Lower hinge arm of a wheelchair footrest hanger. Datum: the hinge pin's axis at the seat it rests on.

- Pin: 7.94 mm.
- Steel tube, 22 mm, to weld to: leans 70° to the level, foot forward; axis crosses the seat plane 110.8 mm ahead, 30.5 mm inboard.
- Post, 22 mm, centred 2.8 mm behind and 27 mm inboard: the arm meets it to end the swing.
- Latch pivot 24.5 mm ahead, 45.5 mm inboard: a 7.1 mm bush is pressed in from below.
- A lever straddles the arm there, its web 7 mm inboard of the pivot. At rest it points back, 6° inboard; it turns 17° further inboard. The arm stops both ends.
- The lever's 5.5 mm bar sits 29.6 mm from the pivot; keep clear.
- Its web bulges 1.3 mm toward the arm, from 18.2 to 25.4 mm behind the pivot along the lever; keep clear.
- A spring's 1.8 mm upright hook, 48.9 mm ahead and 42.5 mm inboard, pushes outboard with 29 N.
- Proof load: the pin pushes forward with 1.65 kN, its seat upward with 500 N.
- Outdoors; powder coated, 0.08 mm. 30,000 yearly.

Half a kilonewton at the pin, 98 mm from the tube, bends the arm with 49 Nm. A flat 4 mm plate 20 mm wide would see 920 MPa. Edges turned down, 12.5 mm deep at the tube and 9.5 mm where they run out, bring that to about 200 MPa. The pin's sideways offset adds some 70 MPa at one flange. The seat's push, 30.5 mm to one side, also twists the arm there with 15 Nm; with some 90 MPa of shear the flange comes to about 310 MPa. In 3 mm plate, with flanges 1 mm shallower, it would come to about 450 MPa.

Beyond the flanges the arm forks round the post, and a pressed rib 4 mm deep stiffens it. At the spring's notch, 26 mm wide, about 280 MPa remains. The seat's push stands 29 mm outboard of the arm's middle there and twists it with 15 Nm, some 95 MPa of shear, so together they come to about 320 MPa, under the yield point, 355 MPa. A 3 mm plate would see 390 MPa and 165 MPa of shear there, together about 480 MPa. That is a third over the yield point, and the full proof load would leave a set. The designers of the bush, the lever and its bar are asked for 1 mm more than a 3 mm plate takes, in the bush's neck, the lever's gap and the bar's length.

The material is S355MC, 4 mm thick: blanked, pressed, then trimmed and pierced, so that forming can't pull the holes out of place. The front end is notched to saddle the tube.

The long finger has the 8.5 mm pin hole. The short one has a 7 mm hole, kept free of powder for the press fit, and straight edges where the lever's web lands at each end of its turn. It ends 1.4 mm short of the latch bar.

The part in FreeCAD (millimetres):

```python
"""Lower plate. z = 0 on the underside of the flat; flanges and rib stand downward.

x runs back and y outboard; the hinge pin's axis stands at HINGE. Only tube_face counts z from
where the tube's axis crosses x = 0, 95.5 above the underside."""

import FreeCAD as App
import Part
from FreeCAD import Vector
from math import cos, radians, sin, sqrt, tan

TUBE_D = 22
LEG_ANGLE = 70
LONG_LEG, SHORT_LEG = 203.5, 60
PLATE_T, COAT = 4, 0.08  # steel, and the powder on it
HINGE = (76, 30.5)
HINGE_HOLE = 8.5  # for the chair's 5/16 inch hinge pins, with room for the coat
LOWER_Z = -95.5
ARM_END, ARM_HALF, ARM_SPLAY, ARM_R = 24, 17, 8.5, 3  # where the flanges end, half the width there, their splay, inside radius
FLANGE_DEEP, FLANGE_SHALLOW, FLARE_R, SADDLE_HALF = 12.5, 9.5, 6, 5  # the saddle's notch stays between the flanges
RIB_FROM, RIB_TO, RIB_H, RIB_R, RIB_BLEND = 14, 50, 4, 4.5, 1.5  # the rib stiffens the arm beyond the flanges, and starts where it fits between their bends
POST_D, POST_Y, FORK_PLAY = 22, 3.5, 0.1  # the chair's front post, which the fork closes on
PLUG_H = 8.5
PLUG_CROWN = 0.3
PLUG_SQUEEZE = 1  # how far the soft plug in the tube's upper end is pressed in by the post when latched, which takes up the hinge's play
PIVOT = (51.5, -15)
LEVER_REST, LEVER_STROKE = -6, 17  # at rest the lever just clears the post
LEVER_T = 1.5
WEB_Y = -8.5
WEB_FROM = -21
BRIDGE_H = 1.3
BUSH_HOLE = 7
WIRE_D = 1.8
COIL_R = 5.5
HOOK_LEG = 20.4
HOOK_ANGLE = 6
HOOK_R = 3.6
TUBE_R = TUBE_D / 2
POST_X = SHORT_LEG + PLUG_H + PLUG_CROWN - PLUG_SQUEEZE + POST_D / 2
FORK_R = POST_D / 2 + FORK_PLAY
LOWER_TOP = LOWER_Z + PLATE_T
WEB_INSIDE = WEB_Y + LEVER_T
STOP_Y = WEB_INSIDE + COAT  # the bare edge of the plate that the web meets


def turned(x, y, angle, origin=(0, 0)):
    """The point (x, y) of a frame that stands at origin, turned by angle."""
    c, s = cos(radians(angle)), sin(radians(angle))
    return origin[0] + x * c - y * s, origin[1] + x * s + y * c


def tube_face(y, z):
    """x of the long leg's face toward the chair."""
    return z / tan(radians(LEG_ANGLE)) + sqrt(TUBE_R**2 - y**2) / sin(radians(LEG_ANGLE))


def on_lever(x, y, angle=LEVER_REST):
    return turned(x, y, angle, PIVOT)


def mirrored(corners):
    return [(x, -y, *radius) for x, y, *radius in corners[::-1]]


ARM_ROOT, ARM_TIP = tube_face(SADDLE_HALF, LOWER_TOP), tube_face(SADDLE_HALF, LOWER_TOP - FLANGE_DEEP)
ARM_BEND = [turned(-60, 0, ARM_SPLAY, (ARM_END, ARM_HALF)), (ARM_END, ARM_HALF, FLARE_R), (40, 55, 10), (100, 55, 10)]
HOOK = turned(-HOOK_LEG - HOOK_R, COIL_R + WIRE_D / 2 + COAT, HOOK_ANGLE, PIVOT)  # where the spring's hook bears on the plate's edge
LONG_FINGER = [(ARM_END - 3.5, 20), (ARM_END + 0.5, 13.5, 3), (89.9, 47.5, 9), (81.3, POST_Y + FORK_R + 0.4, 4), (POST_X - FORK_R, POST_Y + FORK_R - 0.4, 9)]
SHORT_FINGER = [(POST_X - FORK_R, POST_Y - FORK_R, 8.5), (78, POST_Y - FORK_R - 1, 1.5),  # inside the lever
                (*on_lever(25, STOP_Y + BRIDGE_H + 0.2), 1.5), (*on_lever(18, STOP_Y + BRIDGE_H + 0.2), 1.5),
                (*on_lever(16, STOP_Y), 1.5), (*on_lever(10, STOP_Y), 10),  # the lever's web rests on this edge
                (*on_lever(-0.7, STOP_Y + 0.2), 5.5),
                (*on_lever(WEB_FROM + 1, STOP_Y, LEVER_REST - LEVER_STROKE), 1.5),  # the web's tail ends the stroke here
                *[(*turned(x, 0, HOOK_ANGLE, HOOK), 1.5) for x in (3, -1.5)], (ARM_END - 2.5, -20)]
SADDLE = [(ARM_ROOT, SADDLE_HALF), (ARM_TIP - 1, SADDLE_HALF - 0.5), (ARM_TIP - 1, 20)]
LOWER_OUTLINE = [(2 * tube_face(0, LOWER_TOP) - ARM_ROOT, 0, 10), *SADDLE, *LONG_FINGER, *SHORT_FINGER, *mirrored(SADDLE)]
LOWER_SIDE = [(ARM_ROOT, PLATE_T), (ARM_TIP, PLATE_T - FLANGE_DEEP, 1.5), (ARM_END - 3, PLATE_T - FLANGE_SHALLOW, 6),
              (ARM_END + 1, -RIB_H - 0.1), (90, -RIB_H - 0.1), (90, PLATE_T)]


def outline(corners):
    """The face in a closed polyline at z = 0; a corner's third number is its fillet radius."""
    points = [Vector(c[0], c[1], 0) for c in corners]
    edges, ends = [], []
    for i, (point, corner) in enumerate(zip(points, corners)):
        radius = corner[2] if len(corner) > 2 else 0
        back = (points[i - 1] - point).normalize()
        ahead = (points[(i + 1) % len(points)] - point).normalize()
        half = back.getAngle(ahead) / 2
        start = point + back * (radius / tan(half))
        end = point + ahead * (radius / tan(half))
        if ends:
            edges.append(Part.LineSegment(ends[-1], start).toShape())
        if radius:
            middle = point + (back + ahead).normalize() * (radius / sin(half) - radius)
            edges.append(Part.Arc(start, middle, end).toShape())
        ends += [start, end]
    edges.append(Part.LineSegment(ends[-1], ends[0]).toShape())
    return Part.Face(Part.Wire(edges))


def top_face(shape):
    return max(shape.Faces, key=lambda face: face.CenterOfMass.z)


def arm_form(inset):
    """The solid under the lower plate's top face, or, inset by the thickness, under its underside."""
    profile = outline(ARM_BEND + mirrored(ARM_BEND))
    if inset:
        profile = profile.makeOffset2D(-inset)
    form = profile.translated(Vector(0, 0, PLATE_T - inset)).extrude(Vector(0, 0, -2 * FLANGE_DEEP))
    bends = sorted(top_face(form).Edges, key=lambda edge: edge.CenterOfMass.x)[1:]  # all but the front edge
    form = form.makeFillet(ARM_R + PLATE_T - inset, bends)
    r = RIB_R + inset
    d = r * sqrt(0.5)
    z = PLATE_T + RIB_R - RIB_H
    front, back = Vector(RIB_FROM - r, 0, z), Vector(RIB_TO + r, 0, z)
    rib = Part.Face(Part.Wire([
        Part.Arc(front, Vector(RIB_FROM - d, -d, z), Vector(RIB_FROM, -r, z)).toShape(),
        Part.LineSegment(Vector(RIB_FROM, -r, z), Vector(RIB_TO, -r, z)).toShape(),
        Part.Arc(Vector(RIB_TO, -r, z), Vector(RIB_TO + d, -d, z), back).toShape(),
        Part.LineSegment(back, front).toShape(),
    ])).revolve(Vector(0, 0, z), Vector(1, 0, 0), 360)
    form = form.cut(rib)
    top = top_face(form)
    rim = [edge for wire in top.Wires if not wire.isSame(top.OuterWire) for edge in wire.Edges]
    return form.makeFillet(RIB_BLEND + PLATE_T - inset, rim)


def prism(corners):
    """The outline extruded by LONG_LEG to both sides."""
    return outline(corners).translated(Vector(0, 0, -LONG_LEG)).extrude(Vector(0, 0, 2 * LONG_LEG))


plate = arm_form(0).cut(arm_form(PLATE_T))
plate = plate.common(prism(LOWER_OUTLINE))
plate = plate.common(prism(LOWER_SIDE).rotated(Vector(0, 0, 0), Vector(1, 0, 0), 90))

for (x, y), diameter in (HINGE, HINGE_HOLE), (PIVOT, BUSH_HOLE):
    plate = plate.cut(Part.makeCylinder(diameter / 2, PLATE_T + 2, Vector(x, y, -1)))

result = plate.removeSplitter()
Part.show(result)
```
